- One half of the ball joint at either end of a forearm bar, on a fast picking robot.
- Screws into an aluminium boss, 17 mm wide and tapped M6 right through. A second stud comes in from the other side.
- Ball centre: 12.5 mm from the boss's face, on the thread's axis.
- The mating polymer cup has a seat of 11.96 mm and covers the ball's outer half. Its rim lies 0.5 mm inside the ball's centre, in a bar end 17 mm across. The bar turns round the stud and tilts up to 30° to each side.
- Load: up to 140 N across the ball, reversing at every pick, and a steady 55 N along the axis.
- Must not work loose; changed on site with a spanner.
- Wiped down with wet cloths. 1,800 a year.

Wet cloths and a polymer partner call for a smooth, rustless ball, so the stud is turned in one piece from stainless 303. The ball is 11.96 mm, to match its cup.

The side load bends the stud with 140 × 12.5 mm = 1.75 N m at the boss. A 10 mm collar takes this on its face, not in the thread. Tightened to 4 N m, the M6 pulls with about 4 / (0.2 × 0.006) = 3.3 kN, which keeps the collar shut up to roughly 5 N m. Two flats, 8 mm across, take the spanner. So short a stud hardly stretches, and loses much of its pull once the faces settle. It is therefore set with medium thread locker, which keeps it from working loose and still yields to the spanner.

Between collar and ball the neck is 6 mm thick, which leaves the tilting bar free. It sees 140 × 6.5 / 21.2 = 43 MPa, and its corners are rounded. Under the collar a full-radius relief, 4.5 mm across, lets the collar seat and avoids a sharp notch. The preload puts 208 MPa on it, so the bar is cold-drawn.

The threaded end is 8.25 mm long, so two studs in one boss stay 0.5 mm apart.

The part in OpenSCAD (millimetres):

```openscad
// Ball stud.

$fn = 96;

PAIR = 42;  // between the ball centres of the two studs in one boss
ELBOW_W = 17;
BALL_D = 12;
BALL_PLAY = 0.04;
NECK_D = 6;
STUD_COLLAR = [10, 4];  // diameter, length
STUD_FLATS = 8;
STUD_THREAD = 8.25;
STUD_RELIEF = [4.5, 1.5];  // diameter, length
NECK_ROOT_R = 1;
STUD_REACH = (PAIR - ELBOW_W) / 2;
eps = 0.01;

// Points from angle a to angle b; first = 1 leaves out the starting point.
function arc(centre, r, a, b, n, first = 0) =
    [for (i = [first:n]) let (t = a + (b - a) * i / n) centre + r * [cos(t), sin(t)]];

// The ball's centre is the origin; the thread points to -z, and ends in a full-radius relief.
module stud_section() {
    ball = (BALL_D - BALL_PLAY) / 2;
    neck = NECK_D / 2;
    collar = STUD_COLLAR[0] / 2;
    seat = -STUD_REACH;
    end = -STUD_REACH - STUD_THREAD;
    front = seat + STUD_COLLAR[1];

    // centres of the neck's root fillets, at the collar's cone and at the ball
    root_x = neck + NECK_ROOT_R;
    cone_root = front + collar - root_x + NECK_ROOT_R * sqrt(2);
    ball_root = -sqrt(pow(ball + NECK_ROOT_R, 2) - pow(root_x, 2));
    throat = atan2(ball_root, root_x);

    polygon(concat(
        [[0, ball], [0, end], [2.2, end], [3, end + 0.8]],
        arc([3, seat - STUD_RELIEF[1] / 2], STUD_RELIEF[1] / 2, 270, 90, 32),
        [[collar, seat], [collar, front]],
        arc([root_x, cone_root], NECK_ROOT_R, 225, 180, 12),
        arc([root_x, ball_root], NECK_ROOT_R, 180, 180 + throat, 16),
        arc([0, 0], ball, throat, 90, 48, first = 1).x == undef ? [] :
            [for (i = [1:47]) let (t = throat + (90 - throat) * i / 48) ball * [cos(t), sin(t)]]
    ));
}

difference() {
    rotate_extrude() stud_section();
    for (s = [-1, 1])
        translate([s * (STUD_FLATS + STUD_COLLAR[0]) / 2 - STUD_COLLAR[0] / 2,
                   -STUD_COLLAR[0] / 2 - eps, -STUD_REACH - eps])
            cube([STUD_COLLAR[0], STUD_COLLAR[0] + 2 * eps, STUD_REACH / 2 + eps]);
}
```
